- Function: pivot for six gripping levers that swing 26° on a paver clamp.
- Positions from the middle of the row: levers at ±100, ±300 and ±500 mm.
- Each lever has two PTFE-lined bushes, 20 mm bore and 15 mm long, from 27.5 to 42.5 mm either side of its own middle.
- Between them stands a fixed block, 51 mm long, with a 20.24 mm hole.
- Three 12.7 mm frame plates at 0 and ±400 mm have 20.5 mm holes.
- Each lever loads its pivot with 7.8 kN.
- The six blocks sit on separate arms, which are still loose at assembly and have to be brought into line.
- No greasing, in wet sand and cement dust. The pivot must not creep out sideways.
- 150 clamps a year.

One long shaft rather than six pins: pushed through all the blocks, it lines up the loose arms before they are tightened.

Each lever's 7.8 kN passes to its block in two halves. 3.9 kN acts 9.5 mm outside the block's end, which gives 37 Nm and about 48 MPa in a 20 mm shaft. The bushes see 3,900 / (20 x 15) = 13 MPa.

The material is C45 bright bar, cut to 1,087 mm. That leaves 1.2 mm beyond the outermost bush at each end, so end washers don't pinch the levers. The bar is ground to 19.92 mm and hard chromed, because ungreased bushes need a smooth surface that doesn't rust.

The ends have 2 mm chamfers, which find the next hole while the shaft is pushed through. Each end is tapped M10, 22 mm deep, for a bolt and washer that keep the shaft in place.

CAD program (CadQuery, mm):

```python
"""Lever shaft."""

import cadquery as cq

SHAFT = 20
UNDER_CHROME = 0.08
END_PLAY = 1.2
SHAFT_TIP = 2
ROWS = [-500 + 200 * k for k in range(6)]
LEVER_GAP = 53
LEVER_BOSS = (30, 16)

LEVER_HALF = LEVER_GAP / 2 + LEVER_BOSS[1]
SHAFT_HALF = ROWS[-1] + LEVER_HALF + END_PLAY

shaft = (
    cq.Workplane("XY")
    .circle((SHAFT - UNDER_CHROME) / 2)
    .extrude(SHAFT_HALF, both=True)
    .faces("<Z or >Z")
    .edges()
    .chamfer(SHAFT_TIP)
)
for end in ("<Z", ">Z"):
    shaft = shaft.faces(end).workplane(origin=(0, 0, 0)).hole(10, 22)
    shaft = shaft.faces(end).workplane(origin=(0, 0, 0)).hole(8.5, 27)

result = shaft
```
